- Sets how fast trapped air leaves an air cylinder's end cushion. A fitter turns it from outside with a screwdriver.
- Depths are from the cap's top face, along one stepped hole:
  - to 3 mm: a pressed-in stop ring with a 6 mm opening
  - to 11.7 mm: bore of 8 mm
  - to 21.5 mm: thread M6 x 0.75
  - at 25.0 mm: the edge of a 3.5 mm air hole, to be throttled or shut
- The air comes in by a 2.5 mm drilling, 23 mm down, and leaves through that hole.
- A 5.5 x 1.5 mm O-ring must seal the 8 mm bore at up to 8 bar, and stop the setting from drifting.
- The cap is aluminium. Two per cylinder, 6,000 a year.

Fine control comes from a slender cone on a fine thread. The tip tapers from 4.2 to 2 mm over 4 mm, and each turn moves it 0.75 mm. From shut to the stop ring it has three turns. Fully out, the gap around the tip is about 5.6 mm², more than the 2.5 mm drilling's 4.9 mm², so the drilling then limits the flow more than the needle does.

The head is 7.85 mm across, so it turns freely in the 8 mm bore yet can't leave through the ring's 6 mm opening. Its groove has a 5.5 mm root, which squeezes the O-ring to 1.25 mm. That seals the bore and adds the drag that holds the setting.

A relief behind the head lets the thread be cut to its end. The slot is 1 mm wide and 1.5 mm deep.

Brass C360 turns quickly with short chips and doesn't rust.

CAD program (CadQuery, mm):

```python
"""Cushion needle. Its slotted end is at z = 0 and its tip points to -z; in the cap, that end lies 3 mm (fully out) to 5.25 mm (shut) below the top face."""

import cadquery as cq

M6_FINE = (6, 0.75)
EDGE = 0.3
LEAD = 0.5
SMALL_GROOVE = 2
NEEDLE_HEAD_L = 6
NEEDLE_THREAD_END = 15
NEEDLE_STEM_END = 18.5
NEEDLE_L = 22.5
NEEDLE_HEAD_D, NEEDLE_SEAL_D, NEEDLE_SEAL_AT, NEEDLE_STEM_D, NEEDLE_TIP_D = 7.85, 5.5, 2.8, 4.2, 2
NEEDLE_SLOT_W, NEEDLE_SLOT_DEPTH, NEEDLE_RELIEF_D, NEEDLE_RELIEF_W = 1, 1.5, 4.9, 2


def half_section(corners):
    """The (diameter, z) outline of a round piece, ready to revolve about z."""
    return cq.Workplane("XZ").polyline([(d / 2, z) for d, z in corners]).close()


def groove(d, root, at, width):
    return [(d, at), (root, at), (root, at + width), (d, at + width)]


thread, relief = M6_FINE[0], NEEDLE_HEAD_L + NEEDLE_RELIEF_W
down = [(0, 0), (NEEDLE_HEAD_D - 2 * EDGE, 0), (NEEDLE_HEAD_D, EDGE), *groove(NEEDLE_HEAD_D, NEEDLE_SEAL_D, NEEDLE_SEAL_AT, SMALL_GROOVE), (NEEDLE_HEAD_D, NEEDLE_HEAD_L),
        (NEEDLE_RELIEF_D, NEEDLE_HEAD_L), (NEEDLE_RELIEF_D, relief), (thread, relief), (thread, NEEDLE_THREAD_END - LEAD), (thread - 2 * LEAD, NEEDLE_THREAD_END),
        (NEEDLE_STEM_D, NEEDLE_THREAD_END), (NEEDLE_STEM_D, NEEDLE_STEM_END), (NEEDLE_TIP_D, NEEDLE_L), (0, NEEDLE_L)]
needle = (
    half_section([(d, -z) for d, z in down])
    .revolve(360, (0, 0, 0), (0, 1, 0))
    .cut(cq.Workplane("XY").box(2 * NEEDLE_HEAD_D, NEEDLE_SLOT_W, 2 * NEEDLE_SLOT_DEPTH))
)

result = needle
```
